Needed: 30,000 caps a year that keep a turning hose spigot and a free wheel on the neck of a pool cleaner.

All heights are along the neck's axis, from the wheel's middle plane:
- The neck is 46 mm across up to 4.2, then 42 mm up to its end at 14.
- Two opposite lugs on the neck, 14 mm wide, reach radius 23 between 8.35 and 11.95.
- The wheel's hub has its top face at 3.7, between radii 23.3 and 26.3.
- The spigot's flange, radius 20, lies between 15.5 and 18. Above it the spigot is 32.5 mm across, with a collar of 34.8 mm from 32.5 to 35.5.
- The hose cuff ends at 35.5 and must not rub on the cap.

The hose pulls the spigot outward with 80 N. Both spigot and wheel must turn freely. The owner takes the cap off by hand, so sand must not lock it. It must not come loose by itself. Sun and chlorinated water.

The lugs invite a bayonet: push on, turn 50°, click. There is no thread for sand to fill. Polypropylene gives enough for the click.

Two rigid ledges, 4 mm high, turn in under the lugs until these meet their stops. Each pair touches over about 13 × 1.8 mm, so 80 N bears 1.7 MPa. Two ribs in the skirt stand 0.4 mm in the lugs' way, and one snaps behind each lug.

A flange of 29 mm radius ends at height 4.2 and leaves the wheel 0.5 mm. The roof at 18.5 leaves the spigot's flange 0.5 mm and takes the hose's pull. The cap then narrows to an eye of 35.3 mm, which guides the spigot's collar with 0.25 mm a side. It ends at 34, so the cuff stays 1.5 mm clear.

Above each ledge the skirt is open. Sand washes out there, and the cavity can reach down through the opening to form the ledge, so the mould needs no slide.

The part in CadQuery (millimetres):

```python
"""Retainer. A bayonet cap that keeps both the spigot and the wheel on. It turns until the neck's lugs meet their stops, and clicks behind them."""

import math
import cadquery as cq

LEAD_IN = 0.5
PLAY = 0.25  # a side, in the plain bearings
NECK_TOP = 14
JOURNAL_R, OUTLET_R = 23, 21  # the neck under the wheel, and above it
CAP_T, CAP_FLANGE_R = 2.4, 29
BAYONET_W = 14
LEDGE_H = 4
DETENT, DETENT_AT, GUIDES_AT = 0.4, 67, (12, 155)  # ribs in the retainer's skirt
CAP_RINGS, CAP_TOP = (26, 30), 34
BUSH_T = 1.5
SPIGOT_FLANGE_T = 2.5
STOP_R = 17.4
HUB_H = 7.4
SPIGOT_Z = NECK_TOP + BUSH_T
CAP_Z = HUB_H / 2 + 0.5
CAP_BORE_R = JOURNAL_R + PLAY
CAP_EYE_R = STOP_R + PLAY
LEDGE_TOP = CAP_Z + LEDGE_H
CAP_ROOF = SPIGOT_Z + SPIGOT_FLANGE_T + 0.5


def turned(*points):
    """A solid of revolution about z through (radius, z) points."""
    return cq.Workplane("XZ").polyline(points).close().revolve(360, (0, 0, 0), (0, 1, 0))


def retainer_notches():
    """Above each ledge the skirt is open: the lug lies there, and sand washes out"""
    half, top = BAYONET_W / 2 + 0.3, CAP_ROOF + CAP_T + 0.5
    wide = half + (top - LEDGE_TOP) * math.tan(math.radians(3))
    return (
        cq.Workplane("XZ")
        .polyline([(-half, LEDGE_TOP), (half, LEDGE_TOP), (wide, top), (-wide, top)])
        .close()
        .extrude(CAP_FLANGE_R, both=True)
        .cut(turned((0, LEDGE_TOP), (OUTLET_R + 0.2, LEDGE_TOP), (OUTLET_R + 0.2 - wide + half, top), (0, top)))
    )


out, lid, nose, half = CAP_BORE_R + CAP_T, CAP_ROOF + CAP_T, OUTLET_R - 0.5, BAYONET_W / 2 + 0.2
rings = [(nose - 0.1 - 0.7 * k - step, z) for k, z in enumerate(CAP_RINGS) for step in (0, 0.6)]

# the ledge, with the lug's stop at its end
inside = (
    cq.Workplane("XZ")
    .polyline([(-half - CAP_T, CAP_Z), (half, CAP_Z), (half + 0.25, lid), (-half - CAP_T - 0.25, lid)])
    .close()
    .extrude(-out)
)

# ribs that centre the cap on the neck, and the detent
rib_h = lid - CAP_Z + 1  # runs past the skirt's end, and is trimmed there
guide = cq.Workplane("XY", origin=(JOURNAL_R, 0, lid)).rect(6, 2).extrude(-rib_h, taper=0.5)
for at in GUIDES_AT:
    inside = inside.union(guide.rotate((0, 0, 0), (0, 0, 1), at))
detent = cq.Workplane("XY", origin=(JOURNAL_R - DETENT + 1.5, 0, lid)).circle(1.6).extrude(-rib_h, taper=0.5)
inside = inside.union(detent.rotate((0, 0, 0), (0, 0, 1), DETENT_AT))
inside = inside.intersect(
    turned(
        (OUTLET_R + 0.6, CAP_Z),
        (out - 1, CAP_Z),
        (out - 1, CAP_ROOF + 1),
        (OUTLET_R + 0.1, CAP_ROOF + 1),
        (OUTLET_R + 0.25, CAP_Z + LEAD_IN),
    )
)

cap = turned(
    (CAP_BORE_R + LEAD_IN, CAP_Z),
    (CAP_FLANGE_R, CAP_Z),
    (CAP_FLANGE_R - 0.15, CAP_Z + CAP_T),
    (out + 0.1, CAP_Z + CAP_T),
    (out - 0.3, lid - 1),
    (out - 1.3, lid),
    (nose, lid),
    *rings,
    (rings[-1][0] - 0.1, CAP_TOP),
    (CAP_EYE_R, CAP_TOP),
    (CAP_EYE_R + 0.2, CAP_ROOF + LEAD_IN),
    (CAP_EYE_R + 0.6, CAP_ROOF),
    (CAP_BORE_R - 0.1, CAP_ROOF),
    (CAP_BORE_R + 0.05, CAP_Z + 1),
)
for turn in (0, 180):
    cap = cap.union(inside.rotate((0, 0, 0), (0, 0, 1), turn))

result = cap.cut(retainer_notches())
```
